Links the two motors of a camera gimbal. Datum: the crossing of the axes; x right, y forward (roll axis), z up.
- Roll motor: turning face at y = -37, four M2.5 threads at radius 6, and a 3 mm shaft end standing 1.7 mm proud.
- Pitch motor: 27.8 mm across, 21 long, mounting face at x = -36, facing right. M3 threads on two diagonals, 16 and 19 mm apart. Leads leave at its base.
- Roll stop: a fixed rim at radius 16.3 to 17.5 ends at y = -37.5. It has a gap 2.5 mm deep, from 70 degrees above +x to 56 below. Travel wanted: 62 up, 48 down.
- Pitch stop: a cradle strip 21 mm wide turns at x = -15 to -13. With the camera level it hangs down from the pitch axis, and its upper end is 11.5 mm above the axis. Stop the camera 105 degrees down and 33 up.
- Camera side: 105 g, centred right of the roll axis.
- Stay within 50 mm of the roll axis. 10,000 a year, outdoors.

The arm must hold two axes square to each other and stop both, so I cast it in one piece. A bent bracket would need a separate motor guard and stops. A380 fills thin walls, and the die parts through both motor axes, with slides for the drum and the hub's seat.

A 3 mm hub of 35 mm diameter sits on the roll motor. A 3.2 mm hole finds the shaft end, and four countersunk screws hold it. From there a 3 mm band curves round an 11 mm elbow, narrowing to 23 mm, and runs into a drum round the pitch motor. The drum's recess centres that motor. Drum and motor lie left of the roll axis, so their weight offsets the camera's.

A lug on the hub, 16 degrees wide and 2.4 mm high, runs in the rim's 126 degree gap and gives 110 degrees of roll. On the drum's edge a low shroud, 1.8 mm high, stands only where the cradle never sweeps, so its ends are the pitch stops.

CAD program (build123d, mm):

```python
"""Roll arm. A hub on the roll motor's bell, a curved band and the pitch motor's drum, round the point where the axes cross. The die parts on z = 0."""

import math
from build123d import *

DRAFT = 1  # degrees, only the default of lean(); this casting has CORE_DRAFT
M25_CLEAR, M3_CLEAR = 2.9, 3.4
MOTOR_CROSS = [(8, 45), (9.5, 135), (8, 225), (9.5, 315)]  # standard 16 x 19 mm cross of M3 holes
SUNK_HEAD, SUNK_BELOW = 2.24, 0.1  # ISO 10642: the head in diameters of the thread
PITCH_POSE = -105
PITCH_DOWN = PITCH_POSE
PITCH_UP = 33
HANGER_BACK, ROLL_ARM_REACH = 60, 38  # from the crossing of the axes to the back of the roll motor's fixed housing, and to the end face of this arm's drum
CORE_DRAFT = 3
CAST_BLEND = 1
DRUM_D, DRUM_L, DRUM_WALL, DRUM_FLOOR, DRUM_EDGE_R = 35, 22.5, 1.2, 2, 2  # the pitch motor stands in this drum; the roll motor's fixed housing has the same size
DRUM_PILOT_D, DRUM_PILOT_H, DRUM_HOLE_D = 28.1, 0.8, 6
DRUM_NOTCH_R, DRUM_NOTCH_W, DRUM_NOTCH_H, PITCH_LEAD_ANGLE = 13, 7.5, 8, -60  # the way out for the motor's leads and their plug
NECK_TO = 20
ELBOW_X, ELBOW_R, ELBOW_W, ROLL_ARM_T = 29, 11, 23, 3
ARM_HOLES, ARM_HOLE_D, ELBOW_HOLE_Y = [(-17.5, -6), (-17.5, 6)], 4.5, -22
STOP_ANGLE, STOP_H, SHROUD_H = 16, 2.4, 1.8  # a lug runs in the gap of the fixed rim, and the cradle between the ends of a shroud on the drum's edge
GM_H = 21
GM_BELL_R = 6
GM_STUB_HOLE = 3.2
ROLL_ARM_Y = -HANGER_BACK + DRUM_FLOOR + GM_H
CAMERA_T = 21
UP = (Align.CENTER, Align.CENTER, Align.MIN)


def turned(x, y, degrees):
    c, s = math.cos(math.radians(degrees)), math.sin(math.radians(degrees))
    return (x * c - y * s, x * s + y * c)


def lean(depth, draft=DRAFT):
    return depth * math.tan(math.radians(draft))


def outline(corners):
    """A face from corners (x, y) or (x, y, radius)."""
    points, arcs = [Vector(c[0], c[1]) for c in corners], []
    for k, corner in enumerate(corners):
        here, radius = points[k], corner[2] if len(corner) > 2 else 0
        back, on = (points[k - 1] - here).normalized(), (points[(k + 1) % len(points)] - here).normalized()
        half = math.radians(back.get_angle(on)) / 2
        if radius:
            reach = radius / math.tan(half)
            arcs.append((here + back * reach, here + (back + on).normalized() * (radius / math.sin(half) - radius), here + on * reach))
        else:
            arcs.append((here, None, here))
    edges = []
    for (start, middle, end), following in zip(arcs, arcs[1:] + arcs[:1]):
        if middle is not None:
            edges.append(Edge.make_three_point_arc(start, middle, end))
        if (following[0] - end).length > 1e-6:
            edges.append(Edge.make_line(end, following[0]))
    face = Face(Wire(edges))
    return face if face.normal_at().Z > 0 else outline(corners[::-1])


def about_x(half, *middle):
    return [*half, *middle, *[(c[0], -c[1], *c[2:]) for c in half[::-1]]]


def oblong(x, y, length, width, radius):
    return [(x + a * length / 2, y + b * width / 2, radius) for a, b in ((-1, -1), (1, -1), (1, 1), (-1, 1))]


def lathe_section(corners):
    """Corners (radius, z), ready to revolve about Z."""
    return Plane.XZ * outline(corners)


MOTOR_HOLES = [turned(r, 0, a) for r, a in MOTOR_CROSS]
BELL_HOLES = [turned(GM_BELL_R, 0, a) for a in (45, 135, 225, 315)]


def countersink(thread):
    return SUNK_HEAD * thread + 2 * SUNK_BELOW


DRUM_R, DRUM_MOUTH_R = DRUM_D / 2, DRUM_D / 2 - DRUM_WALL
PITCH_DRUM = Pos(-ROLL_ARM_REACH, 0, 0) * Rot(PITCH_LEAD_ANGLE + 180, 0, 0) * Rot(0, 90, 0)  # in the roll arm
ROLL_HUB = Pos(0, ROLL_ARM_Y, 0) * Rot(-90, 0, 0)  # its face on the roll motor's bell


def drum_blank(draft):
    foot = DRUM_R - lean(NECK_TO, draft)
    with BuildPart() as blank:
        revolve(lathe_section([(0, 0), (foot, 0, DRUM_EDGE_R), (DRUM_R, NECK_TO), (DRUM_R - lean(DRUM_L - NECK_TO, 2 * draft), DRUM_L), (0, DRUM_L)]))
    return blank.part


def drum_room():
    """The motor's room, with a recess that centres its base."""
    ledge, pilot = DRUM_FLOOR + DRUM_PILOT_H, DRUM_PILOT_D / 2
    foot = DRUM_MOUTH_R - lean(DRUM_L - ledge, CORE_DRAFT)
    with BuildPart() as room:
        revolve(lathe_section([(0, DRUM_FLOOR), (pilot, DRUM_FLOOR), (pilot + 0.2, ledge), (foot, ledge, 0.8), (DRUM_MOUTH_R, DRUM_L), (0, DRUM_L)]))
    return room.part


def drum_openings():
    with BuildPart() as openings:
        with BuildSketch():
            Circle(DRUM_HOLE_D / 2)
            with Locations(*MOTOR_HOLES):
                Circle(M3_CLEAR / 2 + 0.1)
        extrude(amount=DRUM_FLOOR, taper=CORE_DRAFT)
        extrude(outline(oblong(-DRUM_R, 0, 2 * (DRUM_R - DRUM_NOTCH_R), DRUM_NOTCH_W, 1.5)), DRUM_NOTCH_H, taper=CORE_DRAFT)
    return openings.part


def rim_sector(inside, outside, z0, z1, start, end):
    with BuildPart() as sector:
        revolve(Rot(0, 0, start) * lathe_section([(inside, z0), (outside, z0), (outside, z1), (inside, z1)]), revolution_arc=end - start)
    return sector.part


def pitch_shroud():
    """A raised edge on the part of the drum's rim that the cradle never sweeps."""
    rim = Plane.YZ.offset(DRUM_L - ROLL_ARM_REACH)
    with BuildPart() as shroud:
        with BuildSketch(rim):
            Circle(DRUM_R)
            Circle(DRUM_MOUTH_R, mode=Mode.SUBTRACT)
            for angle in (PITCH_DOWN, (PITCH_DOWN + PITCH_UP) / 2, PITCH_UP):
                Rectangle(CAMERA_T, DRUM_D, rotation=angle, align=(Align.CENTER, Align.MAX), mode=Mode.SUBTRACT)
        extrude(amount=SHROUD_H, taper=CORE_DRAFT)
    return shroud.part


ARM_BELL_SEATS = [ROLL_HUB * Pos(x, y, ROLL_ARM_T - lean(abs(y), CORE_DRAFT)) for x, y in BELL_HOLES]
ARM_HOLE_SEATS = [*[Pos(x, ROLL_ARM_Y, z) * Rot(90, 0, 0) for x, z in ARM_HOLES], Pos(-ELBOW_X, ELBOW_HOLE_Y, 0) * Rot(0, -90, 0)]
drilled = True

front, inner, buried = ROLL_ARM_Y + ROLL_ARM_T, ROLL_ARM_T - ELBOW_X, -DRUM_R / 2
band = [(DRUM_R + 1, ROLL_ARM_Y + 0.2), (DRUM_R + 1, front), (inner, front, ELBOW_R - ROLL_ARM_T), (inner, buried), (-ELBOW_X, buried), (-ELBOW_X, ROLL_ARM_Y + 0.2, ELBOW_R)]
with BuildPart() as arm:
    extrude(outline(band), DRUM_R + 1, taper=CORE_DRAFT)
    mirror(about=Plane.XY)
    with BuildSketch(Plane.XZ):  # the band narrows from the hub to the elbow
        Circle(DRUM_R)
        add(outline(about_x([turned(DRUM_R - 0.01, 0, 108), (-ELBOW_X + 7, ELBOW_W / 2, 20), (-ELBOW_X - 1, ELBOW_W / 2)])))
    extrude(amount=HANGER_BACK, mode=Mode.INTERSECT)
    with Locations(ROLL_HUB):
        Cylinder(DRUM_R, ROLL_ARM_T / 2, align=UP)
        add(rim_sector(DRUM_MOUTH_R - 1.3, DRUM_R, -STOP_H, 0, -STOP_ANGLE / 2, STOP_ANGLE / 2))
    with Locations(PITCH_DRUM):
        add(drum_blank(0))
    fillet([edge for edge in arm.edges().filter_by_position(Axis.X, -ELBOW_X, inner) if -DRUM_R - 0.1 < edge.center().Y < buried and edge.length < DRUM_R], CAST_BLEND)
    with Locations(PITCH_DRUM):
        add(drum_room(), mode=Mode.SUBTRACT)
        add(drum_openings(), mode=Mode.SUBTRACT)
    add(pitch_shroud())
    if drilled:
        with Locations(ROLL_HUB):
            Hole(GM_STUB_HOLE / 2, ROLL_ARM_T)
        with Locations(*[seat * Pos(0, 0, 0.2) for seat in ARM_BELL_SEATS]):
            CounterSinkHole(M25_CLEAR / 2, countersink(2.5) / 2 + 0.2, ROLL_ARM_T + 1, 90)
        with Locations(*ARM_HOLE_SEATS):
            Hole(ARM_HOLE_D / 2, ROLL_ARM_T + 1)

result = arm.part
```
